Two nested carbon springs end one above the other at the heel of a prosthetic foot. The spacer joins their tips.

Requirements, with x measured rearward from the leg's axis and z up from the floor:

- Lower spring: top face at z = 6.5. Upper spring: underside at z = 7.5. Both are flat from x = 25 to their half-round tips at x = 55, and 41 mm wide. Ahead of x = 25 they curve up together at 43.5 and 42.5 mm radius.
- Heel strike presses the springs together with about 675 N, also where they begin to curve. At push-off the upper spring tries to lift there, and must be free to do so without peeling the joint.
- The lower spring has two 5 mm holes at x = 43, ±9 mm across. It is 2.5 mm thick, and another part's pegs enter 0.8 mm from below.
- The spacer must place itself on the lower spring while they are being joined, with no fastener through the springs. The upper spring is located elsewhere.
- −10 to 60 °C, sweat and rain; 3,000 a year.

A rigid joint would stop the small slip between two bending springs, so this is a soft layer of TPU, 1 mm thick to fill the gap. It is a polyether grade of 85 Shore A, since polyester grades break down in warm sweat and rain. It is injection moulded, which forms its pegs and groove in the same shot.

It runs from x = 16 to the half-round tip at x = 55, over the full 41 mm. The front 14 mm is a lip, bonded to the lower spring only: it takes pressure at heel strike and lets the upper spring lift at push-off. A groove across the top, 0.3 mm deep and 35 mm long, ends the upper bond at x = 30 and traps adhesive that is squeezed forward. It stops 3 mm short of each side and holds only about 15 mm³, so the upper spring's underside is waxed ahead of x = 30, and only there, before bonding: adhesive that gets past the groove does not take on it. Behind the groove remain 4.5 × 41 + π × 20.5² / 2 = 845 mm² of bond. The groove leaves 0.7 mm of material beneath it.

Two 4.8 mm pegs reach 0.8 mm into the lower spring's holes and hold position while the adhesive cures. They leave 0.9 mm to the pegs from below.

The model, in OpenSCAD:

```openscad
// Heel spacer.

$fn = 96;

LEAF_W = 41;
TRAP_W = 2;
TRAP_L = 35;
TIP_T = 2.5;
TIP_GAP = 1;
HEEL_X = 55;
HEEL_FLAT_X = 25;
HEEL_R = 46;
HEEL_PAD_T = 2;
HEEL_BOND_START = 16;
HEEL_LIP_END = 30;
GROOVE_R = 2;
GROOVE_DEPTH = 0.3;
HEEL_PEG_X = 43;
PEG_Y = 9;
PEG_HOLE = 5;
PEG_PLAY = 0.2;
PEG_H = 0.8;
BASE_T = 2;
LEAD_IN = 0.3;
RUN_OUT = 2;  // how far a spring's side view runs past its rounded end
TIPS = [0, TIP_T, TIP_T + TIP_GAP, 2 * TIP_T + TIP_GAP];
HEEL_Z = BASE_T + HEEL_PAD_T;

BEND_STEPS = 32;
TIP_STEPS = 128;

// From an arc's centre to its rim in the side view: straight down at 0, toward the heel as the angle grows.
function down(angle) = [sin(angle), -cos(angle)];

function on_heel(height, angle) =
    [HEEL_FLAT_X, HEEL_Z + HEEL_R] + down(-angle) * (HEEL_Z + HEEL_R - height);

// The heel's flat, and the start of its bend.
function heel_curve(height, end_angle) = [
    [HEEL_X + RUN_OUT, height],
    for (i = [0 : BEND_STEPS]) on_heel(height, end_angle * i / BEND_STEPS)
];

function reversed(points) = [for (i = [len(points) - 1 : -1 : 0]) points[i]];

// The band between two faces.
module side_view(one, other) {
    polygon(concat(one, reversed(other)));
}

// A strip from x = start to a half-round tip.
module tongue(start, tip, width) {
    half = width / 2;
    root = tip - half;
    polygon([
        [start, half],
        [start, -half],
        for (i = [0 : TIP_STEPS])
            let (angle = -90 + 180 * i / TIP_STEPS)
            [root + half * cos(angle), half * sin(angle)]
    ]);
}

// A peg that hangs from a face at the given level, with a lead-in at the end.
module peg(level, height) {
    r = (PEG_HOLE - PEG_PLAY) / 2;
    length = height + TIP_GAP / 2;
    translate([0, 0, level - height])
        hull() {
            cylinder(h = length, r = r - LEAD_IN);
            translate([0, 0, LEAD_IN])
                cylinder(h = length - LEAD_IN, r = r);
        }
}

// The layer of elastomer between the tips of a pair.
module tip_spacer(below, above, start, tip, peg_x) {
    intersection() {
        linear_extrude(height = LEAF_W / 2)
            tongue(start, tip, LEAF_W);
        rotate([90, 0, 0])
            linear_extrude(height = 2 * LEAF_W, center = true)
                side_view(below, above);
    }
    for (y = [-PEG_Y, PEG_Y])
        translate([peg_x, y, 0])
            peg(below[0][1], PEG_H);
}

// The heel pair's gap runs from the tip to just past the spacer.
gap_angle = asin((HEEL_FLAT_X - HEEL_BOND_START + TIP_GAP) / (HEEL_R - TIP_T));

difference() {
    tip_spacer(
        heel_curve(HEEL_Z + TIPS[1], gap_angle),
        heel_curve(HEEL_Z + TIPS[2], gap_angle),
        HEEL_BOND_START, HEEL_X, HEEL_PEG_X
    );
    translate([HEEL_LIP_END - TRAP_W / 2, 0, HEEL_Z + TIPS[2] - GROOVE_DEPTH + GROOVE_R])
        rotate([90, 0, 0])
            cylinder(h = TRAP_L, r = GROOVE_R, center = true);
}
```
